Design the stiff base of an upholstered trunk pad on a child's therapy bed.

- Finished pad: 420 × 152 mm in plan, corner radius 18, including a 1.5 mm cover that is drawn round the edge and stapled underneath.
- Datum: centre of the pad, x along the 420.
- Below: two metal blocks, each reaching to x = ±66 and 25 mm wide, centred at y = ±60. M5 screws rise from them at x = ±29, y = ±60.
- Above: foam glued over the whole face, and a threaded steel plate that takes those screws. It also takes two M5 screws from below at x = ±186, y = 0.
- Load: a 60 kg child; at worst 300 N on one end of the pad.
- Indoors, wiped with disinfectant. 300 a year.

The board must be stiff beyond its blocks, hold staples and give the foam a full bed. Plywood does all three, and a router cuts outline and holes in one go on a vacuum table, with no tool to pay for.

The outline is the pad's, drawn in by the 1.5 mm cover: 417 × 149 mm with 16.5 mm corners. The covered pad then comes out at its nominal size.

Thickness is 12 mm. With 300 N at the very end, 142 mm beyond the block, the moment is 43 N m. The rebates described below leave 129 mm of the width at the full 12 mm there. On that section it is 14 MPa, which plywood carries even without help from the steel plate.

All six holes are 6 mm, plain and right through. That gives the M5 screws half a millimetre each way to find their threads in the plate, and the board itself needs no inserts.

The underside has a rebate along each long edge, 10 mm wide and 2.5 mm deep, from x = -75 to 75, for the cover's hem. The blocks reach to y = ±72.5, only 2 mm short of the board's edge, so under a flat board the 1.5 mm hem would lie between their outer part and the wood and keep them from seating flat. In the rebates the hem, trimmed to 9 mm there, and its staples lie clear of the blocks, which still bear on 17 mm of bare wood. The router cuts the rebates in the same go, with the underside up; their inner corners have a radius of 4 mm for its cutter.

The part in build123d (millimetres):

```python
"""Pad board."""

from build123d import *

PLY_T = 12
VINYL_T = 1.5
PAD_HALF, PAD_L, HEAD_HALF, HEAD_FROM, HEAD_SHOULDER, HEAD_CROWN = 210, 152, 133, -90, 135, 172
BLOCK_PITCH = 120
PAD_SCREW_X = 29
EAR_SCREW_X = 186
REBATE_W, REBATE_DEEP, REBATE_HALF, REBATE_R = 10, 2.5, 75, 4  # keeps the cover's hem and its staples clear of the blocks
Z = Vector(0, 0, 1)
UP = (Align.CENTER, Align.CENTER, Align.MIN)


def drill(d, depth, along, *mouths):
    """Holes from each mouth, along a direction."""
    with Locations(*[Plane(origin=m, z_dir=along) for m in mouths]):
        Cylinder(d / 2, depth, align=UP, mode=Mode.SUBTRACT)


def pad_outline(head, inset):
    with BuildSketch(mode=Mode.PRIVATE) as plan:
        if head:
            with BuildLine():
                Polyline((HEAD_HALF, HEAD_SHOULDER), (HEAD_HALF, HEAD_FROM), (-HEAD_HALF, HEAD_FROM), (-HEAD_HALF, HEAD_SHOULDER))
                ThreePointArc((-HEAD_HALF, HEAD_SHOULDER), (0, HEAD_CROWN), (HEAD_HALF, HEAD_SHOULDER))
            make_face()
            fillet(plan.vertices().group_by(Axis.Y)[-1], 36)
            fillet(plan.vertices().group_by(Axis.Y)[0], 18)
        else:
            RectangleRounded(2 * PAD_HALF, PAD_L, 18)
        if inset:
            offset(amount=-inset)
    return plan.sketch


def pad_screws():
    return [(i * PAD_SCREW_X, j * BLOCK_PITCH / 2) for i in (-1, 1) for j in (-1, 1)]


def ear_screws():
    return [(s * EAR_SCREW_X, 0) for s in (1, -1)]


head = False

with BuildPart() as piece:
    extrude(pad_outline(head, VINYL_T), PLY_T)
    drill(6, PLY_T, Z, *pad_screws(), *(() if head else ear_screws()))
    if not head:  # rebates in the underside, open to the long edges
        with BuildSketch():
            with Locations(*[(0, s * (PAD_L / 2 - VINYL_T)) for s in (-1, 1)]):
                RectangleRounded(2 * REBATE_HALF, 2 * REBATE_W, REBATE_R)
        extrude(amount=REBATE_DEEP, mode=Mode.SUBTRACT)

result = piece.part
```
